The upper link of a small robot arm runs from the shoulder axis to the elbow, 135 mm along x; y points left. At the shoulder it turns on a 4 mm pin about a lug from y = -12.5 to 2.7 at 15 mm radius; a slot from y = -6.65 to -3.15, open at the top, splits the lug and leaves room for a lead. A servo on the right drives it at up to 1.08 N m through a plastic horn. The horn's inner face is at y = -16.9; it is 2 mm thick, tapers from 4.2 to 2.2 mm radius over 16.8 mm and has a small screw hole at 14 mm. A fixed cheek stands at y = -22.3, a crank at y = 10.8.

At the elbow an M4 axle carries the forearm. Its beam spans y = -7 to 7, with a slot from 3.2 to 10.8 for this link. It folds to between 28 and 146 degrees from the arm. A levelling plate turns at y = -19.5. A rod can load the link with 40 N lengthwise. A thin servo lead should be able to pass inside. Yearly need: 300.

Bending along the link and a clean hold on the horn decide this piece. It is printed in PLA on its flat left side, so the beads run lengthwise.

The foot has a 17 mm radius and forks over the lug with 0.3 mm of play a side. Its right prong has a pocket for the horn with 0.05 mm of play, so the torque passes through the pocket's walls; the pilot at 14 mm takes a screw that only holds the horn in.

The head forks for the forearm. Its left prong, y = 3.5 to 10.5, enters the forearm's slot, and the right one reaches out to y = -19, just short of the levelling plate. A sloped throat gives room for the 28 degree fold. Between foot and head the right side is waisted to y = -12.5.

Two hollow cells save mass, and gabled windows join them into a way for the lead. Each fork is reamed to 4.03 mm in one pass, which keeps its two bores in line.

The part in CadQuery (millimetres):

```python
"""Main arm."""

import math
import cadquery as cq

ARM_LENGTH = 135
PLAY = 0.3  # between printed faces that slide
PIVOT_BORE = 4.03
LEAD_IN = 0.4
SKIN = 1.8  # over hollows
EDGE = 1.2  # chamfer or round on the links' edges
SERVO_UP = 10
SERVO_EAR_T = 2.5
SERVO_COLLAR = SERVO_UP + 1.6
SERVO_TIP = SERVO_COLLAR + 3.8
HORN_TOP = SERVO_TIP + 1.2
HORN_HUB_R, HORN_TIP_R, HORN_REACH = 4.2, 2.2, 16.8
HORN_SCREW_X = 14  # the hole that takes the arm horn's screw
HORN_PLAY = 0.05
SEAT_Y = 31
LUG_Y = (-12.5, 2.7)
ARM_OUTLINE = [(0, 0, 17), (55, 178, 200), (96, 39, 60), (ARM_LENGTH, 0, 10), (82, 110, -110), (52, 72, -70)]
ARM_LEFT, ARM_WAIST, ARM_HEAD = 10.5, -12.5, -19
HUB_Y = 19.5  # outer faces of the arm's foot and of the crank
ARM_PANELS = [[(45, -14), (59, -14.5), (59, -5.8), (45, -5.3)], [(73, -14.2), (91, -13.7), (91, -7.2), (73, -7.2)]]  # centres of their corners
ARM_CELLS = [[(19, -24), (64, -24), (64, 20), (19, 20)], [(66, -24), (95, -24), (112, -6.6), (112, 20), (66, 20)]]
ARM_WINDOWS = [((17.5, 0), -14, 6), ((65, -10.5), 0, 8), ((116, -0.2), 14, 5)]  # middle, slope and width of the wire way in each wall
WINDOW_Y = (3, -5)  # their sills and eaves
PRONG_Y = 3.5  # inner face of the head's left prong
BEAM_HALF = 7


def spot(radius, degrees, about=(0, 0)):
    return about[0] + radius * math.cos(math.radians(degrees)), about[1] + radius * math.sin(math.radians(degrees))


def side(y):
    """The workplane at y, with x and z as its axes; a positive extrusion runs toward -y."""
    return cq.Workplane("XZ", origin=(0, y, 0))


def contour(plane, circles):
    """The outline that a taut band makes round circles (x, y, r), taken anticlockwise; r = 0 is a corner, r < 0 a hollow."""
    spans = []
    for (ax, ay, ar), (bx, by, br) in zip(circles, circles[1:] + circles[:1]):
        out = math.degrees(math.atan2(by - ay, bx - ax) - math.acos((ar - br) / math.hypot(bx - ax, by - ay)))
        spans.append((spot(ar, out, (ax, ay)), spot(br, out, (bx, by)), out))
    outline = plane.moveTo(*spans[-1][1])
    for (x, y, r), (_, _, before), (leave, reach, after) in zip(circles, spans[-1:] + spans, spans):
        if r:
            sweep = (after - before) % 360 if r > 0 else -((before - after) % 360)
            outline = outline.threePointArc(spot(r, before + sweep / 2, (x, y)), leave)
        outline = outline.lineTo(*reach)
    return outline.close()


def grown(circles, by):
    return [(x, y, r + by) for x, y, r in circles]


def bore(at, y0, y1):
    """A pivot's bore from y0 to y1, with a lead-in at each mouth."""
    r = PIVOT_BORE / 2
    return (
        cq.Workplane("XY", origin=(at[0], 0, at[1]))
        .polyline([(0, y0), (r + LEAD_IN, y0), (r, y0 + LEAD_IN), (r, y1 - LEAD_IN), (r + LEAD_IN, y1), (0, y1)])
        .close()
        .revolve(360, (0, 0), (0, 1))
    )


HORN_OUTLINE = [(0, 0, HORN_HUB_R), (HORN_REACH, 0, HORN_TIP_R)]
HORN_Y = SEAT_Y + SERVO_EAR_T - HORN_TOP  # floor of the horn pockets

arm = contour(side(ARM_LEFT), ARM_OUTLINE).extrude(ARM_LEFT + HUB_Y)

# the right side is waisted between foot and head
waist = contour(
    cq.Workplane("XY", origin=(0, 0, -40)),
    [(-20, -30, 0), (150, -30, 0), (150, ARM_HEAD, 0), (116, ARM_HEAD + 20, -20), (90, ARM_WAIST - 25, 25),
     (46, ARM_WAIST - 25, 25), (22, -HUB_Y + 12, -12), (-20, -HUB_Y, 0)],
).extrude(80)
arm = arm.cut(waist)
arm = arm.edges("not (|Y or |Z)").filter(lambda e: e.Center().y < ARM_WAIST + 0.1).fillet(1.8)
arm = arm.faces(">Y").edges().chamfer(EDGE)

for panel in ARM_PANELS:
    dish = [contour(side(y), [(x, z, r) for x, z in panel]).val() for y, r in ((ARM_WAIST + 1, 2.5), (ARM_WAIST - 1, 5.5))]
    arm = arm.cut(cq.Workplane(obj=cq.Solid.makeLoft(dish)))

# two cells, with a wire way through the rib and out into both forks; its windows are gabled, so that no support grows inside
cell_top = ARM_LEFT - SKIN
cell_depth = cell_top - (ARM_WAIST + 1 + SKIN)
for cell in ARM_CELLS:
    hollow = contour(side(cell_top), grown(ARM_OUTLINE, -2)).extrude(cell_depth)
    arm = arm.cut(hollow.intersect(side(cell_top).polyline(cell).close().extrude(cell_depth)))
sill, eaves = WINDOW_Y
for middle, slope, width in ARM_WINDOWS:
    window = (
        cq.Workplane("YZ")
        .polyline([(sill, -width / 2), (sill, width / 2), (eaves, width / 2), (eaves - 0.55 * width, 0), (eaves, -width / 2)])
        .close()
        .extrude(8, both=True)
        .rotate((0, 0, 0), (0, 1, 0), -slope)
        .translate((middle[0], 0, middle[1]))
    )
    arm = arm.cut(window)

# fork over the turret's lug, and fork for the forearm
arm = arm.cut(side(LUG_Y[1] + PLAY).center(-2, 0).rect(36, 60).extrude(LUG_Y[1] - LUG_Y[0] + 2 * PLAY))
arm = arm.cut(
    side(PRONG_Y).polyline([(104, -24), (121, -3), (123, 15), (150, 15), (150, -24)]).close().extrude(PRONG_Y - ARM_WAIST)
)
# its throat lets the forearm fold to 28 degrees from the arm
arm = arm.cut(
    side(PRONG_Y).polyline([(98, -24), (119, -2.5), (121.5, 15), (130, 15), (130, -24)]).close().extrude(PRONG_Y + BEAM_HALF + 1)
)
arm = arm.union(side(-BEAM_HALF - PLAY).center(ARM_LENGTH, 0).circle(7).extrude(-BEAM_HALF - PLAY - ARM_WAIST))

# the pocket of the arm horn, with a lead-in, and the pilot of its screw through to the fork
arm = arm.cut(contour(side(-HORN_Y), grown(HORN_OUTLINE, HORN_PLAY)).extrude(HUB_Y - HORN_Y))
mouth = [contour(side(-HUB_Y - k * LEAD_IN), grown(HORN_OUTLINE, HORN_PLAY + (k + 1) * LEAD_IN)).val() for k in (-1, 1)]
arm = arm.cut(cq.Workplane(obj=cq.Solid.makeLoft(mouth)))
arm = arm.cut(side(LUG_Y[0] - PLAY).center(HORN_SCREW_X, 0).circle(0.65).extrude(LUG_Y[0] - PLAY + HORN_Y))

arm = arm.cut(bore((0, 0), -HORN_Y, LUG_Y[0] - PLAY))
arm = arm.cut(bore((0, 0), LUG_Y[1] + PLAY, ARM_LEFT))
arm = arm.cut(bore((ARM_LENGTH, 0), ARM_HEAD, -BEAM_HALF - PLAY))
arm = arm.cut(bore((ARM_LENGTH, 0), PRONG_Y, ARM_LEFT))

result = arm
```
